An arm hangs on the end of a tube bender's sliding bar by a slot that is open below. Your part closes that slot so the arm can't lift off. In mm, x runs forward from the arm's back face and z up from the bar's top. The arm is 33 wide, with its underside at z = −12.05, its front face at x = 18.5 and a 3.7 radius between them; above z = 11.3 it juts out over the front. The bar is 10 wide and ends at x = 14.5. It can press down near its end with up to 1.9 kN. At x = 7.5 a sprung 2.5 ball in the bar pushes down 0.7 and should click into something. Pushed home, your rear edge meets the tool's body. At full stroke other pieces stand at z = −18 below and x = 25 ahead. Rain; 8,000 a year.

Only 5.9 mm is free below the arm and 6.5 mm in front, so a bent plate suits better than a casting. It is an L of 4 mm S355MC strip, blanked, bent and chromed, as wide as the arm.

The inside radius of 3.5 mm follows the arm's corner. It is too tight for plain S355, hence the cold-forming grade. The upright reaches z = 11, just under the overhang.

Three M3 countersunk screws hold it and stay flush: one through the upright, two from below at x = 6, 10.5 mm to either side of the middle, clear of the slot. Between those two the plate acts as a short beam. With 1.9 kN from the bar it sees 7.6 N·m / 43.5 mm³ = 175 MPa, half its yield.

A 2.2 mm hole at x = 7.5 catches the ball, so the arm stays on but pulls off by hand. All holes are drilled after bending, so the bend can't shift them.

CAD program (OpenSCAD, mm):

```openscad
// Keeper. Origin: the arm's back face, at the top of the bar.

$fn = 96;
EPS = 0.01;

FIT = 0.05;
M3_HOLE = 3.4;
M3_SINK = 6.8;
BAR_H = 12;
BAR_END = 233;
DETENT_X = -7;
DIMPLE_D = 2.2;
LEG_X = 218.5;
LEG_L = 18.5;
ARM_W = 33;
KEEPER_T = 4;
KEEPER_R = 3.5;
KEEPER_TOP = 11;
KEEPER_SCREW_Z = 3.5;
FOOT_X = 6;
FOOT_Y = 10.5;
SLOT_Z = -BAR_H - FIT;

front = LEG_L + KEEPER_T;
under = SLOT_Z - KEEPER_T;

function arc(c, r, from, to, steps = $fn / 4) =
    [for (i = [0 : steps]) let (a = from + (to - from) * i / steps) c + r * [cos(a), sin(a)]];

// Side view, x across and z up; both bends share one centre.
module profile() {
    bend = [LEG_L - KEEPER_R, SLOT_Z + KEEPER_R];
    polygon(concat(
        [[0, under]],
        arc(bend, KEEPER_R + KEEPER_T, -90, 0),
        [[front, KEEPER_TOP], [LEG_L, KEEPER_TOP]],
        arc(bend, KEEPER_R, 0, -90),
        [[0, SLOT_Z]]
    ));
}

// Countersunk M3 hole, head at z = 0, running up.
module screw_hole(depth) {
    translate([0, 0, -EPS]) {
        cylinder(h = depth + EPS, d = M3_HOLE);
        cylinder(h = M3_SINK / 2 + EPS, r1 = M3_SINK / 2 + EPS, r2 = 0);
    }
}

module keeper() {
    difference() {
        rotate([90, 0, 0])
            linear_extrude(height = ARM_W, center = true)
                profile();

        // takes the detent's ball
        translate([BAR_END + DETENT_X - LEG_X, 0, under - 1])
            cylinder(h = KEEPER_T + 2, d = DIMPLE_D);

        translate([front, 0, KEEPER_SCREW_Z])
            rotate([0, -90, 0])
                screw_hole(KEEPER_T + 1);

        for (side = [1, -1])
            translate([FOOT_X, side * FOOT_Y, under])
                screw_hole(KEEPER_T + 1);
    }
}

keeper();
```
